Background: this is the play button of a pocket cassette recorder, of which 200,000 are made a year. A thumb presses it, and it pushes a flat steel lever into the case.

Requirements, with x measured inward from the case's outer side face:
- It slides in an opening of 11.6 x 8.6 mm with nearly half-round ends. The opening's centre lies 0.8 mm above the lever's underside.
- The lever is 5 mm wide and 0.91 mm thick. It ends in a barbed tab 3 mm wide, from x = 1.4 to its shoulders at x = 3.6. The shoulders' outer corners have 0.45 mm radii.
- Stroke 4.5 mm. The surround stands 1.3 mm out from the side face.
- A chassis edge lies at x = 8.4, just under the lever's level.
- It survives a 20 N push, and is told from its neighbours by touch.
- It goes on from outside, after the lever is in place.

The key has to guide itself in the opening, grip the tab and carry 20 N. I mould it in ABS, with the face in the cavity and the core forming everything behind.

The body is 11.2 x 8.2 mm, 0.2 mm clear all round. Its face stands 5.2 mm out, so a full stroke takes it only 0.6 mm below the surround. A 1.2 mm bevel eases the edge.

Two pockets core the back and leave a 1.6 mm face and walls of about 1.15 mm. Between them a stem, 5.2 x 3.1 mm, runs back to the lever's shoulders. It ends at x = 3.6, so at full stroke it stops 0.3 mm short of the chassis.

The socket is 0.08 mm tighter than the tab both ways, so the key presses on and the barbs hold it. The push goes through the shoulders: about 2 x 0.55 x 0.91 mm, or 20 MPa, roughly half of what ABS bears.

A sunk arrow and a raised 0.8 mm dot mark it for the thumb.

The part in FreeCAD (millimetres):

```python
"""Play key."""

from math import radians, sqrt, tan

import FreeCAD as App
import Part
from FreeCAD import Vector

DRAFT = 0.6
KEYS = {"play": (71.1, 14.8, 11.2, 8.2, -5.2)}
KEY_BACK = 0.3
SHEET = 0.91
GAP = 0.05
CHASSIS_Z = 13.05
CHASSIS_TOP = CHASSIS_Z + SHEET
UPPER = CHASSIS_TOP + GAP
HALF = 2.5
TAB_X = (1.4, 3.6)
TAB_W = 3

name = "play"

y, z, length, width, face = KEYS[name]
tab = UPPER


def rounded_rect(centre, size_y, size_z, radius):
    """A rectangular wire with rounded corners, square to the x axis."""
    a, b = size_y / 2, size_z / 2
    c, d = a - radius, b - radius
    m = radius * sqrt(0.5)

    def at(u, v):
        return centre + Vector(0, u, v)

    curves = [
        Part.LineSegment(at(-c, -b), at(c, -b)),
        Part.Arc(at(c, -b), at(c + m, -d - m), at(a, -d)),
        Part.LineSegment(at(a, -d), at(a, d)),
        Part.Arc(at(a, d), at(c + m, d + m), at(c, b)),
        Part.LineSegment(at(c, b), at(-c, b)),
        Part.Arc(at(-c, b), at(-c - m, d + m), at(-a, d)),
        Part.LineSegment(at(-a, d), at(-a, -d)),
        Part.Arc(at(-a, -d), at(-c - m, -d - m), at(-c, -b)),
    ]
    return Part.Wire([curve.toShape() for curve in curves])


def key_outline(x, grow=0):
    """The rounded outline of the key, set at x."""
    return rounded_rect(Vector(x, y, z), length + 2 * grow, width + 2 * grow, width / 2 + grow - 0.1)


def key_loft(*sections):
    """A straight-sided body through outlines given as (x, grow)."""
    outlines = [key_outline(x, grow) for x, grow in sections]
    return Part.makeLoft(outlines, True, True)


# drafted head with a 45 degree bevel round its face
slope = tan(radians(DRAFT))
bevel = (face + 1.2 - KEY_BACK * slope) / (1 - slope)
head = key_loft((KEY_BACK, 0), (bevel, -(KEY_BACK - bevel) * slope), (face, -1.2))

# found by touch
mark = Part.Face(Part.makePolygon([
    Vector(face, y + 1.82, z - 1),
    Vector(face, y - 1.82, z),
    Vector(face, y + 1.82, z + 1),
    Vector(face, y + 1.82, z - 1),
])).extrude(Vector(0.25, 0, 0))
dot = Part.makeCylinder(0.8 / 2, 0.2, Vector(face, y, z + 2), Vector(-1, 0, 0))

# pockets in the back, either side of a web as high as the stem
depth = KEY_BACK - face - 1.6
spread = depth * tan(radians(1))
low, high = tab - 1.15, tab + SHEET + 1
web = Part.Face(Part.makePolygon([
    Vector(KEY_BACK, y - length, low),
    Vector(KEY_BACK, y - length, high),
    Vector(KEY_BACK - depth, y - length, high + spread),
    Vector(KEY_BACK - depth, y - length, low - spread),
    Vector(KEY_BACK, y - length, low),
])).extrude(Vector(0, 2 * length, 0))
pockets = key_loft((KEY_BACK, -1.15), (KEY_BACK - depth, -1.15 - spread)).cut(web)

# stem
middle = (low + high) / 2
shrink = (TAB_X[1] - KEY_BACK) * slope
stem = Part.makeLoft([
    rounded_rect(Vector(KEY_BACK, y, middle), 2 * HALF + 0.2, high - low, 0.4),
    rounded_rect(
        Vector(TAB_X[1], y, middle),
        2 * HALF + 0.2 - 2 * shrink,
        high - low - 2 * shrink,
        0.4 - shrink,
    ),
], True, True)
slot = Part.makeBox(
    TAB_X[1] - TAB_X[0] + 0.2,
    TAB_W - 0.08,
    SHEET - 0.08,
    Vector(TAB_X[0] - 0.2, y - (TAB_W - 0.08) / 2, tab + 0.08 / 2),
)

key = head.cut(mark).fuse(dot).cut(pockets).fuse(stem).cut(slot).removeSplitter()

result = key.translated(Vector(0, -y, -tab))
Part.show(result)
```
